Cool a 7 W chip on a server card, with no fan. Take the middle of the chip as x = y = 0 and the top of its 20 x 13 mm thermal pad as z = 0.

Air at 55 °C and 2 m/s flows along x. Pad and package take 1.2 K/W, and the silicon must stay under 110 °C. Two 2.9 mm push pins hold the sink at (-20.86, 20.86) and (20.86, -20.86). Round each, under a 5.2 mm head at z = 4.8, a spring (4.1 mm outside, 5.3 mm free, 2.95 N/mm) must press with at least 5 N.

A socket's wall stands at y = 20.65 from x = -14.2 to -5.2. Height is free up to z = 12.2. Keep the mass under 15 g.

The shop has a saw and a mill but no gang saw. Quantity: 20,000 a year.

Silicon at 110 °C allows 55 K for 7 W, or 7.9 K/W in all, so the sink may take 6.7 K/W. This one is estimated at 6 K/W, still to be tested.

Copper in this shape would weigh 37 g. Aluminium 6063-T6 weighs 11 g and extrudes with the fins in place.

The base is 37.5 mm square and 1.5 mm thick. Its edge clears the socket by 1.9 mm, and the nearer ear by about 0.8 mm. Twelve 1 mm fins stand 5.2 mm above it with 2 mm gaps, a depth the extrusion die can hold. Nine 0.8 mm cross cuts make ten pins of each fin, so the air meets fresh edges.

Two ears, 7.6 mm wide and as thick as the base, carry 3.1 mm holes for the push pins. Each spring, squeezed to 3.3 mm, presses with 5.9 N on a 6.8 mm lever: about 14 MPa at the ear's root.

The mill makes the cuts, holes and outline, and leaves 2.2 mm radii at the ears' roots.

The part in CadQuery (millimetres):

```python
"""Heat sink."""

from math import sqrt
import cadquery as cq

SINK, SINK_BASE, SINK_H = 37.5, 1.5, 6.7
FIN_COUNT, FIN_PITCH, FIN_T, FIN_ROOT_R = 12, 3, 1, 0.4
CUT_COUNT, CUT_W = 10, 0.8
PIN_SPAN, SINK_EAR_W, PIN_HOLE = 59, 7.6, 3.1
SINK_EAR_R = 2.2  # the cutter leaves the ears' roots round
CUT_PITCH = SINK / CUT_COUNT
FIELD_L = SINK - CUT_W
PIN_OFFSET = PIN_SPAN / 2 / sqrt(2)
PIN_PLACES = [(-PIN_OFFSET, PIN_OFFSET), (PIN_OFFSET, -PIN_OFFSET)]


def sink_plate():
    """The base plate with its two ears and pin holes."""
    side = SINK / 2 - SINK_EAR_W / sqrt(2)
    ears = (
        cq.Workplane("XY")
        .slot2D(PIN_SPAN + SINK_EAR_W, SINK_EAR_W, angle=-45)
        .extrude(SINK_BASE)
    )
    return (
        cq.Workplane("XY")
        .rect(SINK, SINK)
        .extrude(SINK_BASE)
        .union(ears)
        .edges("|Z")
        .filter(lambda e: min(abs(e.Center().x), abs(e.Center().y)) < side + 0.1)
        .fillet(SINK_EAR_R)
        .faces(">Z")
        .workplane(origin=(0, 0, 0))
        .pushPoints(PIN_PLACES)
        .hole(PIN_HOLE)
    )


def sink_field(width):
    """The extruded section: a base of the given width with its fins."""
    fins = (
        cq.Workplane("XY")
        .rarray(1, FIN_PITCH, 1, FIN_COUNT)
        .rect(FIELD_L, FIN_T)
        .extrude(SINK_H)
    )
    fin_roots = cq.selectors.BoxSelector(
        (-SINK, -width / 2 + 0.1, SINK_BASE - 0.1),
        (SINK, width / 2 - 0.1, SINK_BASE + 0.1),
    )
    return (
        cq.Workplane("XY")
        .rect(FIELD_L, width)
        .extrude(SINK_BASE)
        .union(fins)
        .faces(">Z")
        .edges("|X")
        .fillet(FIN_ROOT_R)
        .edges("|X")
        .edges(fin_roots)
        .fillet(FIN_ROOT_R)
    )


cuts = (
    cq.Workplane("XY", origin=(0, 0, SINK_BASE))
    .rarray(CUT_PITCH, 1, CUT_COUNT - 1, 1)
    .rect(CUT_W, SINK)
    .extrude(SINK_H)
)

result = sink_field(SINK).cut(cuts).union(sink_plate())
```
